In a drone's propeller motor this is the fixed core: it carries the windings outside and the shaft's two bearings inside. Heights are from its mounting face. It stands in a 54.2 mm recess, 1 mm deep, held by four M4 screws from below at (±15.5, ±15.5). The windings have a 36 mm bore and start at 8 mm. The lower bearing, 32 mm outside and 9 mm wide, starts at 1.5 mm over a wave spring, which presses it up with 60 N, and must slide; the upper, 28 mm outside and 7 mm wide, ends at 30 mm and takes the propeller's 230 N of lift. The spinning bell comes down to 32.5 mm. Peak torque is 9 N·m, and the motor runs hot. Make 1,800 a year.

Both bearings must share one axis with the windings, so this is a turned part in 6061-T6. The post is turned first, then foot and both bearing seats are cut together with the post held in a collet.

Lift pulls the upper bearing upward, so its seat ends under a 1.5 mm lip with a 24 mm bore. The spring's 60 N adds to the lift, so the lip sees (230 + 60)/(π × 28 × 1.5) = 2.2 MPa of shear. The lower seat is larger, so the upper bearing passes it without leaving adhesive there. It leaves 0.3 mm above the bearing, which lets the spring preload the pair.

The post is 0.05 mm under the windings' bore, so they are bonded and don't squeeze the bearing seats. The foot is 54 mm across and 8 mm thick, with M4 threads outside the post. The top ends at 31.5 mm, 1 mm below the bell.

The model, in OpenSCAD:

```openscad
// Motor base. Its mounting face is at z = 43, and the post points up.

$fn = 180;
eps = 0.01;

BASE_Z = 43;
BASE_D = 54;
BASE_T = 8;
POST_D = 36;
LIP_BORE = 24;
LIP_T = 1.5;
MOTOR_SCREWS = [for (x = [-15.5, 15.5], y = [-15.5, 15.5]) [x, y]];
BEARING_D = 28;
BEARING_W = 7;
LOWER_D = 32;
LOWER_W = 9;
LOWER_FLOAT = 0.3;
HOUSING_FIT = 0.02;
STATOR_BOND = 0.05;
PRELOAD_SPRING = [31, 26, 1.5];
SPACER_LENGTH = 12.5;
BEARING_ZS = [BASE_Z + PRELOAD_SPRING[2], BASE_Z + PRELOAD_SPRING[2] + LOWER_W + SPACER_LENGTH];
SHOULDER_Z = BEARING_ZS[1] + BEARING_W;

BASE_TOP = SHOULDER_Z + LIP_T;
POST_R = (POST_D - STATOR_BOND) / 2;
BEARING_SEAT_R = (BEARING_D + HOUSING_FIT) / 2;
LOWER_SEAT_R = (LOWER_D + HOUSING_FIT) / 2;
LOWER_SEAT_TOP = BEARING_ZS[0] + LOWER_W + LOWER_FLOAT;
BASE_OUTSIDE = [
    [POST_D / 2 - 0.5, BASE_TOP],
    [POST_R, BASE_TOP - 1],
    [POST_R, BASE_Z + BASE_T],
    [BASE_D / 2, BASE_Z + BASE_T],
    [BASE_D / 2, BASE_Z + 0.4],
    [BASE_D / 2 - 0.4, BASE_Z],
];
BASE_INSIDE = [
    [LOWER_D / 2 + 0.4, BASE_Z],
    [LOWER_SEAT_R, BASE_Z + 0.4],
    [LOWER_SEAT_R, LOWER_SEAT_TOP],
    [BEARING_D / 2 + 0.4, LOWER_SEAT_TOP],
    [BEARING_SEAT_R, LOWER_SEAT_TOP + 0.4],
    [BEARING_SEAT_R, SHOULDER_Z],
    [LIP_BORE / 2, SHOULDER_Z],
    [LIP_BORE / 2, BASE_TOP],
];

module base() {
    difference() {
        rotate_extrude()
            polygon(concat(BASE_OUTSIDE, BASE_INSIDE));
        for (p = MOTOR_SCREWS)
            translate([p[0], p[1], BASE_Z - eps])
                cylinder(d = 4, h = BASE_T + 2 * eps);  // M4
    }
}

base();
```
